This is the shiny trim on the front right of a floor robot's top, beside two push buttons. Coordinates in mm: x left, y rearward from the robot's middle, z above the floor.

It lies on an ABS deck 2 mm thick, whose top is at z = 78.5 and whose round edge has a radius of 159 about (0, 3). The deck has 2.85 holes at (-56, -52), (-56, -118), (-128, -36) and (-110, -78), with 2 mm free below. Neighbouring panels meet it on the lines x = -43 and y = -19; their tops are at z = 81. The buttons fill x -86 to -43, y -40.5 to -19. Outside, a bumper's inner edge of radius 161.9 about (0, -3) can move 4 rearward.

No fastener may show. Expect fingerprints, wiping and hand pressure; the deck supports it. Yearly need: 300,000.

The panel must look faultless, sit flush and show no fixing. Injection-moulded ABS takes the gloss straight from a polished cavity, so it needs no paint.

It is 2.5 mm thick, which brings it level with its neighbours. Each straight edge stands 0.2 mm back from its seam line, half of a 0.4 mm gap, and the corner notch leaves the same margin round the buttons. A 0.4 mm chamfer runs round the top edges.

The round edge has a radius of 160.3 mm. It hides the deck's edge by 1.3 mm and still clears the bumper at the end of its stroke.

Four 2.6 mm pegs pass through the deck and are staked hot into heads 4.6 mm across and 1 mm high, within the free space below. This costs no screws or glue. The drawback is that a scratched panel can't be changed without breaking the stakes.

Each peg has a 1.2 mm bore from its tip to the panel's underside, for the sake of the faultless look. A solid 2.6 mm peg is thicker than the 2.5 mm wall it stands on, where about half the wall is the most that a gloss face allows, so a sink mark would show above it. The bore leaves about 0.7 mm of plastic round it, under a third of the wall. A pointed staking tool spreads the peg's rim outward and keeps the bore open. To fill the head, the peg reaches 4 mm below the deck before staking, where a solid one needs 3.2 mm.

The model, in build123d:

```python
"""Gloss panel."""

from build123d import *

DRAFT = 0.6
REAR = (0, 3)
CEILING = 76.5
DECK = 78.5
TOP = 81
PANEL_R = 160.3
SEAM = -19
GAP = 0.4
GLOSS_X = -43
GLOSS_PEGS = [(-56, -52), (-56, -118), (-128, -36), (-110, -78)]
STAKE, STAKE_HEAD = 2.6, (4.6, 1)
STAKE_BORE = 1.2  # a solid peg would leave a sink mark in the gloss face
BUTTON = 21.5


def upward(shape):
    return [face if face.normal_at().Z > 0 else -face for face in shape.faces()]


def poly(points, r=0):
    clockwise = sum((b[0] - a[0]) * (b[1] + a[1]) for a, b in zip(points, [*points[1:], points[0]])) > 0
    with BuildSketch() as sketch:
        Polygon(*(points[::-1] if clockwise else points), align=None)
        if r:
            fillet(sketch.vertices(), r)
    return Sketch(upward(sketch.sketch))


def rect(x0, x1, y0, y1, r=0):
    return poly([(x0, y0), (x1, y0), (x1, y1), (x0, y1)], r)


def discs(points, d):
    with BuildSketch() as sketch:
        with Locations(*points):
            Circle(d / 2)
    return sketch.sketch


def disc(d, at=(0, 0)):
    return discs([at], d)


ADD = Mode.ADD
CUT = Mode.SUBTRACT
LOOSE = Mode.PRIVATE


def pad(sketch, z0, z1, draft=DRAFT, mode=ADD, plane=Plane.XY):
    """Extrudes a sketch from z0, where it has its size, to z1, narrowing by the draft."""
    body = extrude(upward(sketch), abs(z1 - z0), dir=(0, 0, 1), taper=draft, mode=LOOSE)
    body = plane.location * Pos(0, 0, z0) * (body if z1 > z0 else body.mirror(Plane.XY))
    if mode != LOOSE:
        add(body, mode=mode)
    return body


def plate(sketch, z0, z1, mode=ADD, plane=Plane.XY):
    return pad(sketch, z0, z1, 0, mode, plane)


def button_hole(grow=0):
    return rect(GLOSS_X - 2 * BUTTON - grow, GLOSS_X + grow, SEAM - BUTTON - grow, SEAM + grow)


staked = True
outline = rect(-200, GLOSS_X - GAP / 2, -200, SEAM - GAP / 2) - button_hole(GAP / 2)
pegs = GLOSS_PEGS
staked = staked

with BuildPart() as panel:
    plate(disc(2 * PANEL_R, REAR) & outline, DECK, TOP)
    chamfer(panel.faces().sort_by(Axis.Z)[-1].edges(), 0.4)
    head, high = STAKE_HEAD
    if staked:
        plate(discs(pegs, STAKE), CEILING, DECK)
        plate(discs(pegs, head), CEILING - high, CEILING)
        plate(discs(pegs, STAKE_BORE), CEILING - high, DECK, CUT)
    else:
        tip = CEILING - high * (head ** 2 - STAKE_BORE ** 2) / (STAKE ** 2 - STAKE_BORE ** 2) - 0.3  # the 0.3 makes up for the draft
        pad(discs(pegs, STAKE), DECK, tip)
        pad(discs(pegs, STAKE_BORE), tip, DECK, mode=CUT)

result = panel.part
```
